Users push mains plugs of several countries into this face, with up to 50 N; each desk socket has two, or 60,000 a year, at 250 V and 10 A, and the insulation must be V-0. It covers a 38 x 35 mm window with 4.5 mm corners in a 1.5 mm steel panel, whose front and window centre are the datum, and is drawn on by two 2.9 mm tapping screws from behind at x 1.5, y ±11.5 mm, which pass supports ending at z −11 and reach z −3.8. Pole pins enter at x −11, at y ±6.35 (flat), ±9.5 (round) and ±11.1 (rectangular); earth pins enter on y 0 at x −11, −6, 1.6, 9.5 and 11.2, and the contact leaves behind, with tops at z −6.9 for the poles and −0.2 for earth, must not lift when a plug is pulled out.

A flame-retardant V-0 polycarbonate moulding insulates, takes the knocks of plugs and gives the openings without further work.

The plate is 43 x 40 x 2.5 mm, so it overlaps the window by 2.5 mm on every side and passes a plug's push to the steel. Its edge is bevelled. A spigot 1.5 mm thick lines the window and reaches 2 mm behind the panel, which covers the steel's cut edge.

On each pole side, slot, round hole and rectangle merge into one opening. The slot narrows from 2.6 to 2.0 mm inward, to centre a flat blade.

Two bosses reach back to z −11 with 2.3 mm pilot holes, which give the screws 7.2 mm of thread. Four keepers end at z −6.7, just above the pole leaves. The plate itself holds down the earth leaves.

CAD program (FreeCAD, mm):

```python
"""Outlet front."""

import math

import FreeCAD as App
import Part
from FreeCAD import Vector

PLASTIC_DRAFT = 0.6
TAPPER_PILOT = 2.3  # for 2.9 tapping screws
PLAY = 0.2
OUTLET_W, OUTLET_H, OUTLET_T, OUTLET_BEVEL, RIM_LAND = 43, 40, 2.5, 3, 1
WINDOW_W, WINDOW_H, WINDOW_R, SPIGOT_H, SPIGOT_T = 38, 35, 4.5, 3.5, 1.5
POLE_X = -11
US_Y, EURO_Y, UK_Y, UK_EARTH = 6.35, 9.5, 11.1, 22.2  # NEMA 5-15, CEE 7/16 and BS 1363 pins
ROUND_EARTHS = [(0, 4.2), (5, 4.2), (12.6, 6), (20.5, 7.2)]  # from the poles' line, diameter; the first three for CEI 23-50, SN 441011 and NEMA 5-15
KEEPER_T, KEEPER_L, KEEPER_H, KEEPER_OFF, KEEPER_Y = 1.4, 2.9, 6.7, 3.95, 12.2
BOSS_ATS, BOSS_D, BOSS_H = [(1.5, -11.5), (1.5, 11.5)], 6, 11

DOWN = Vector(0, 0, -1)


def pair(x, y=0):
    return [(-x, y), (x, y)]


def rounded_rect(w, h, r, z=0):
    x, y = w / 2, h / 2
    cx, cy = x - r, y - r
    up = Vector(0, 0, 1)
    return Part.Wire([
        Part.makeLine(Vector(x, -cy, z), Vector(x, cy, z)),
        Part.makeCircle(r, Vector(cx, cy, z), up, 0, 90),
        Part.makeLine(Vector(cx, y, z), Vector(-cx, y, z)),
        Part.makeCircle(r, Vector(-cx, cy, z), up, 90, 180),
        Part.makeLine(Vector(-x, cy, z), Vector(-x, -cy, z)),
        Part.makeCircle(r, Vector(-cx, -cy, z), up, 180, 270),
        Part.makeLine(Vector(-cx, -y, z), Vector(cx, -y, z)),
        Part.makeCircle(r, Vector(cx, -cy, z), up, 270, 360),
    ])


def face_plate(w, h, t, bevel):
    sections = [
        rounded_rect(w - 2 * inset, h - 2 * inset, 0.5, z)
        for z, inset in ((0, 0), (RIM_LAND, 0), (t, bevel))
    ]
    return Part.makeLoft(sections, True, True)


def drafted_block(w, h, r, depth, draft):
    """Rounded block from z = 0 down, narrowing with a positive draft."""
    inset = depth * math.tan(math.radians(draft))
    return Part.makeLoft([
        rounded_rect(w, h, r),
        rounded_rect(w - 2 * inset, h - 2 * inset, r - inset, -depth),
    ], True, True)


def drafted_pin(x, y, r, depth, draft):
    """Round pin from z = 0 down, narrowing with a positive draft."""
    end_r = r - depth * math.tan(math.radians(draft))
    return Part.makeCone(r, end_r, depth, Vector(x, y, 0), DOWN)


def keeper(x, y):
    inset = KEEPER_H * math.tan(math.radians(PLASTIC_DRAFT))
    l, t = KEEPER_L / 2, KEEPER_T / 2
    wedge = Part.makeWedge(
        -l, 0, -t, -t + inset, -l + inset,
        l, KEEPER_H, t, t - inset, l - inset,
    )
    # the wedge tapers along y; turn it to point down
    return wedge.rotated(Vector(0, 0, 0), Vector(1, 0, 0), -90).translated(Vector(x, y, 0))


def round_opening(x, y, d):
    return Part.makeCylinder(d / 2, OUTLET_T, Vector(x, y, 0))


def rect_opening(x, y, w, h):
    return Part.makeBox(w, h, OUTLET_T, Vector(x - w / 2, y - h / 2, 0))


# the spigot lines the steel panel's window and reaches behind it
spigot_w, spigot_h = WINDOW_W - 2 * PLAY, WINDOW_H - 2 * PLAY
spigot = drafted_block(spigot_w, spigot_h, WINDOW_R, SPIGOT_H, 1)
spigot_bore = drafted_block(
    spigot_w - 2 * SPIGOT_T, spigot_h - 2 * SPIGOT_T, WINDOW_R - SPIGOT_T, SPIGOT_H, -1
)

# keepers stand over the poles' leaves; the plate itself keeps the earth's
keepers = [
    keeper(POLE_X + x, y)
    for x, y in pair(KEEPER_OFF, -KEEPER_Y) + pair(KEEPER_OFF, KEEPER_Y)
]

bosses = [
    drafted_pin(x, y, BOSS_D / 2 + 0.1, BOSS_H, PLASTIC_DRAFT).cut(
        drafted_pin(x, y, TAPPER_PILOT / 2, BOSS_H, -PLASTIC_DRAFT)
    )
    for x, y in BOSS_ATS
]

# the slots narrow inward, to centre flat blades
slot_x = POLE_X + 0.5 - 4.2
slot = Part.Face(Part.makePolygon([
    Vector(slot_x, US_Y - 1.05, 0),
    Vector(slot_x, US_Y + 0.95, 0),
    Vector(slot_x, US_Y + 1.15, OUTLET_T),
    Vector(slot_x, US_Y - 1.45, OUTLET_T),
    Vector(slot_x, US_Y - 1.05, 0),
])).extrude(Vector(2 * 4.2, 0, 0))

openings = [
    round_opening(POLE_X + 0.2, -EURO_Y, 2 * 2.75),
    round_opening(POLE_X + 0.2, EURO_Y, 2 * 2.75),
    rect_opening(POLE_X, -UK_Y + 0.15, 4.6, 7.5),
    rect_opening(POLE_X, UK_Y - 0.15, 4.6, 7.5),
]
for x, d in ROUND_EARTHS:
    openings.append(round_opening(POLE_X + x, 0, d))
openings += [
    rect_opening(POLE_X + UK_EARTH, 0, 8.6, 4.5),
    rect_opening(POLE_X + UK_EARTH - 5, 0, 10, 2),
]

result = face_plate(OUTLET_W, OUTLET_H, OUTLET_T, OUTLET_BEVEL)
result = result.multiFuse([spigot.cut(spigot_bore)] + keepers + bosses)
for opening in [slot, slot.mirror(Vector(0, 0, 0), Vector(0, 1, 0))] + openings:
    result = result.cut(opening)
result = result.removeSplitter()

Part.show(result)
```
